- Job: one half of a gym machine's front floor member. It carries the front outer leg of a standing deck.
- Datum: the machine's centre plane, where this half meets its mirror twin. Its axis leaves that plane 4.5° off square. Distances run along the axis.
- A steel leg, 101.6 mm across, stands on top at 470 mm.
- A bought rubber shoe for 4 x 2 inch tube (101.6 x 50.8 mm) covers the last 62 mm of the outer end and stands on the floor.
- Load: up to 1,900 N down the leg.
- Indoors; sweat and wet cleaning.
- 240 a year.

The shoe fixes the outside at 101.6 x 50.8 mm. I lay the tube flat, so the leg stands on its full width.

The leg ends at 470 + 50.8 = 520.8 mm and the shoe needs 62 mm. A length of 590 mm leaves 7 mm between them for the weld. The shoe's middle is then 89 mm outside the leg, so the bending is 1,900 × 89 = 169 N m. The section has about 13,000 mm³, which gives 13 MPa. S235 with a 2.5 mm wall is plenty.

The inner end is mitred at 4.5°, so the two halves meet on the centre plane and weld all round. Both cuts are made on the saw. The outer end stays open until the shoe goes on, so the tube needs no vent. Powder coat keeps sweat off the steel.

The model, in CadQuery:

```python
"""Front floor tube."""

from math import radians, tan
import cadquery as cq

WALL, CORNER = 2.5, 5  # wall and corner radius of the tubes
FLOOR_W, FLOOR_H = 101.6, 50.8
FRONT_L = 590
FRONT_V = 4.5


def box_tube(w, h, start, end, wall=WALL, corner=CORNER):
    plane = cq.Workplane("YZ", origin=(start, 0, 0))
    outer = plane.rect(w, h).extrude(end - start).edges("|X").fillet(corner)
    inner = (
        plane.rect(w - 2 * wall, h - 2 * wall)
        .extrude(end - start)
        .edges("|X")
        .fillet(corner - wall)
    )
    return outer.cut(inner)


def mitre(angle):
    dx = FLOOR_W * tan(radians(angle))
    return (
        cq.Workplane("XY")
        .polyline([
            (-2 * FLOOR_W, -FLOOR_W),
            (-dx, -FLOOR_W),
            (dx, FLOOR_W),
            (-2 * FLOOR_W, FLOOR_W),
        ])
        .close()
        .extrude(FLOOR_H, both=True)
    )


result = box_tube(FLOOR_W, FLOOR_H, -FLOOR_W, FRONT_L).cut(mitre(FRONT_V))
```
